- Job: the main deck of a small six-legged robot. It carries six yaw servos and the board rack, and both body shells are clamped to it.
- Datum: body centre-line, y rearward, mm.
- Servos: cases 12 x 22.8 (long side along y) pass through at (±24, −38.4), (±45, 2.4), (±40, 42.4). Ears rest on top, with M2 screws 14 before and behind each centre. Each servo must shift slightly before tightening, to find its lower bearing.
- Spacers below, M2.5 screws: (±15, −2), (±15, 27), (±15, 56).
- Shells, M2.5 screws: (±49, −26), (±47, 77).
- Board rack, M2 screws: (±7, −11), (±7, 74).
- Leg cables drop through at (±29.5, −15), (±29.5, 17), (±27, 46).
- Leads from the range sensor and the microphone, both below the deck at the front, come up through it at (1, −44) and (8.5, −44).
- The battery's power and thermistor leads come up to the boards at (−12, 88) and (13, 88).
- Load per servo: 20 N sideways, 0.42 N m twist.
- Room: octagon (±32, −71), (±55, −32), (±55, 79), (±43, 92).
- 50 a year, dry indoor use.

Everything this deck holds lies in one plane, so it is a flat sheet: 2 mm aluminium 5052, laser-cut. Fifty a year needs no tool.

The servo openings are 12.4 x 23.2 mm, 0.2 mm larger than the case on each side. That is the shift each servo needs to find its bearing. The twist of 0.42 N m over screws 28 mm apart puts 15 N on each. An M2 thread has five turns in 2 mm of metal, so the sixteen M2 holes are tapped straight into the plate, in a jig, and no nuts have to be held under it. Spacer and shell screws pass through 2.8 mm holes.

The rest is opened up. Windows along both sides let the leg cables drop. The front one in the middle lets the leads of range sensor and microphone up, and the others along the middle save weight. At the rear the plate ends at y = 77.5 in the middle, so the battery's leads pass up behind it. Beside the front servos 3.3 mm of metal is left between opening and window. Outer corners are rounded to 2 mm, and the plate is tumbled to take off the burr.

The model, in build123d:

```python
"""Upper plate."""

from build123d import *

YAW_AXES = {"front": (24, -33), "middle": (45, -3), "rear": (40, 37)}
SHELL_SCREWS = [(49, -26), (47, 77)]
PLATE_T = 2
LOWER_PLATE_TOP = -42
SPACER_L = 44.5
UPPER_PLATE_Z = LOWER_PLATE_TOP + SPACER_L
DECK_Z = UPPER_PLATE_Z + PLATE_T
SPACERS = [(15, -2), (15, 27), (15, 56)]
UPPER_PLATE = [(33, -56.5), (33, -35), (53.5, -30), (53.5, 20), (49, 27), (49, 69), (51.5, 73), (51.5, 81), (42.5, 81), (41, 60.5), (23.5, 60.5), (23.5, 77.5)]
PLATE_WINDOWS = [(0, -34, 29, 38), (0, 12.5, 35, 19), (0, 41.5, 35, 19), (0, 66, 35, 10), (0, -3, 20, 8), (0, 27, 20, 6), (0, 56, 20, 6),
                 (29.5, 2, 13, 40), (27, 41, 8, 28), (44.5, 22.4, 9, 5.4), (39.5, -25, 8, 7)]  # x, y, width, length
RACK_FIRST = -15
RACK_PITCH = 31
RACK_Y = RACK_FIRST + 1.5 * RACK_PITCH
RACK_FEET = (14, 85)
SERVO, SERVO_OFFSET, SERVO_HOLES, SERVO_EARS = (22.8, 12), 5.4, 28, (32, 2)
M2 = 2
M25_CLEAR = 2.8


def both(half):
    """A half outline or a list of places, with its mirror image across x = 0."""
    return [*half, *[(-x, y) for x, y in reversed(half)]]


def corners(size, y=0):
    return [(sx * size[0] / 2, y + sy * size[1] / 2) for sy in (-1, 1) for sx in (-1, 1)]


def spot(place, x=0, y=0, z=0):
    return (place * Pos(x, y, z)).position


FLIP = Rot(180, 0, 0)
SERVO_SEATS = [Pos(s * x, y, DECK_Z) * Rot(0, 0, -90 if row == "front" else 90) * FLIP for s in (1, -1) for row, (x, y) in YAW_AXES.items()]
SERVO_SCREWS = [seat * Pos(SERVO_OFFSET + s * SERVO_HOLES / 2, 0, -SERVO_EARS[1]) * FLIP for seat in SERVO_SEATS for s in (-1, 1)]
UPPER_PLATE_TAPPED = [(p.position.X, p.position.Y) for p in SERVO_SCREWS] + corners(RACK_FEET, RACK_Y)


def upper_plate_blank():
    with BuildSketch() as blank:
        Polygon(*both(UPPER_PLATE), align=None)
        fillet(blank.vertices(), 2)
        for x, y, width, length in PLATE_WINDOWS:
            with Locations(*{(x, y), (-x, y)}):
                RectangleRounded(width, length, 2.5, mode=Mode.SUBTRACT)
        with Locations(*[(p.X, p.Y) for p in (spot(seat, SERVO_OFFSET) for seat in SERVO_SEATS)]):
            RectangleRounded(SERVO[1] + 0.4, SERVO[0] + 0.4, 0.5, mode=Mode.SUBTRACT)
        with Locations(*both(SPACERS), *both(SHELL_SCREWS)):
            Circle(M25_CLEAR / 2, mode=Mode.SUBTRACT)
    return blank.sketch


with BuildPart() as plate:
    extrude(upper_plate_blank(), amount=PLATE_T, dir=(0, 0, 1))
    with Locations(*UPPER_PLATE_TAPPED):
        Hole(M2 / 2)

result = plate.part
```
